Please design the driven gear of a vibrator drive; its partner on the motor will be cut to match. The ratio is 1:1 at a centre distance of 112, 2,460 rpm in both directions, with 10 N m and peaks of 12.4. The whole housing shakes at 41 Hz, and fluid grease reaches the teeth.

The gear sits on the flat end of a shaft. Take that end face as zero, outward positive. A pilot there is 20 across and 8 high, with three M6 threads round it on a 40 circle.

Outside a diameter of 101, the housing's wall stands 2.5 proud of the shaft's end. The cover's room has a radius of 60 and ends at 13.5. The shaft may float slightly along its axis. We need 1,000 a year.

A 1:1 pair 112 apart needs a pitch circle of 112 on each gear. Module 2 with 56 teeth gives that, and the tips at 116 leave 2 to the room's wall.

The load is small: 12.4 N m at 56 mm is 221 N on a tooth. A face 8 wide bends at about 35 MPa, which leaves plenty for the knocks of a vibrating housing. The material is quenched and tempered 42CrMo4, with no hardening after cutting that could warp so thin a disc. The pair has 0.2 of backlash.

The housing's wall stands proud, so a hub 56 across lifts the teeth to 4 above the shaft's end, 1.5 clear of the wall. The outer face is at 12, 1.5 under the cover, so the M6 screws are countersunk.

The blank is a laser-cut disc, turned, then hobbed while held on its 20 bore. That bore fits the shaft's pilot, so the teeth run true to the shaft.

CAD program (build123d, mm):

```python
"""Shaft gear. z runs outward along the shaft; its end face, the brief's zero, lies at z = 80."""

import math
from build123d import *

CLEAR = {3: 3.4, 4: 4.5, 5: 5.5, 6: 6.6, 8: 9, 10: 11, 12: 13.5, 16: 17.5}  # clearance holes
SIDES = (1, -1)
GEAR_MODULE, GEAR_TEETH, GEAR_PLAY, GEAR_Z = 2, 56, 0.2, (84, 92)  # module, teeth, the pair's backlash, and the z of the teeth's two faces
MOTOR_DROP = GEAR_MODULE * GEAR_TEETH
SHAFT_HALF = 80
GEAR_PILOT = (20, 8)
GEAR_SCREWS = (3, 20)


def ring_of(count, radius, start=90):
    return [(radius * math.cos(a), radius * math.sin(a)) for a in (math.radians(start + 360 * k / count) for k in range(count))]


def at(point, way=(0, 0, 1)):
    """A place whose z looks along way."""
    return Plane(origin=point, z_dir=way).location


def on_face(points, z, way=(0, 0, 1)):
    return [at((x, y, z), way) for x, y in points]


def chamfered(outline):
    """An outline's points; a third number takes that corner off."""
    points = []
    for before, corner, after in zip([outline[-1], *outline], outline, [*outline[1:], outline[0]]):
        here = Vector(corner[:2])
        cuts = [here + (Vector(other[:2]) - here).normalized() * corner[2] for other in (before, after)] if len(corner) > 2 else [here]
        points += [(p.X, p.Y) for p in cuts]
    return points


def turned(outline, mode=Mode.ADD):
    """Revolves an outline of (radius, z) about z."""
    with BuildSketch(Plane.XZ) as section:
        Polygon(*chamfered(outline), align=None)
    revolve(section.sketch, axis=Axis.Z, mode=mode)


GEAR_TIP, GEAR_ROOT = (GEAR_MODULE * (GEAR_TEETH / 2 + k) for k in (1, -1.25))
SHAFT_GEAR = [(GEAR_PILOT[0] / 2, SHAFT_HALF, 0.5), (28, SHAFT_HALF, 0.5), (28, GEAR_Z[0]), (GEAR_TIP, GEAR_Z[0]), (GEAR_TIP, GEAR_Z[1]), (GEAR_PILOT[0] / 2, GEAR_Z[1])]


def cut_teeth():
    """Involute flanks of 20 degrees, each as one arc; a tooth stands on +x."""
    pitch_r, pressure = MOTOR_DROP / 2, math.radians(20)
    involute = lambda angle: math.tan(angle) - angle
    half_gap = lambda r: math.degrees((math.pi * GEAR_MODULE + GEAR_PLAY) / (4 * pitch_r) - involute(pressure) + involute(math.acos(pitch_r * math.cos(pressure) / r)))
    upper, lower = ([ring_of(1, r, s * half_gap(r))[0] for r in (GEAR_ROOT, pitch_r, GEAR_TIP + 0.2)] for s in SIDES)
    with BuildSketch() as gap:
        with BuildLine():
            ThreePointArc(*lower)
            Line(lower[2], upper[2])
            ThreePointArc(*upper)
            Line(upper[0], lower[0])
        make_face()
    with BuildSketch(Plane.XY.offset(GEAR_Z[0])) as gaps:
        with PolarLocations(0, GEAR_TEETH, 180 / GEAR_TEETH):
            add(gap.sketch)
    extrude(gaps.sketch, amount=GEAR_Z[1] - GEAR_Z[0], dir=(0, 0, 1), mode=Mode.SUBTRACT)


with BuildPart() as gear:
    turned(SHAFT_GEAR)
    cut_teeth()
    with Locations(*on_face(ring_of(*GEAR_SCREWS), GEAR_Z[1])):
        CounterSinkHole(CLEAR[6] / 2, 2.24 * 3, GEAR_Z[1] - SHAFT_HALF, 90)

result = gear.part
```
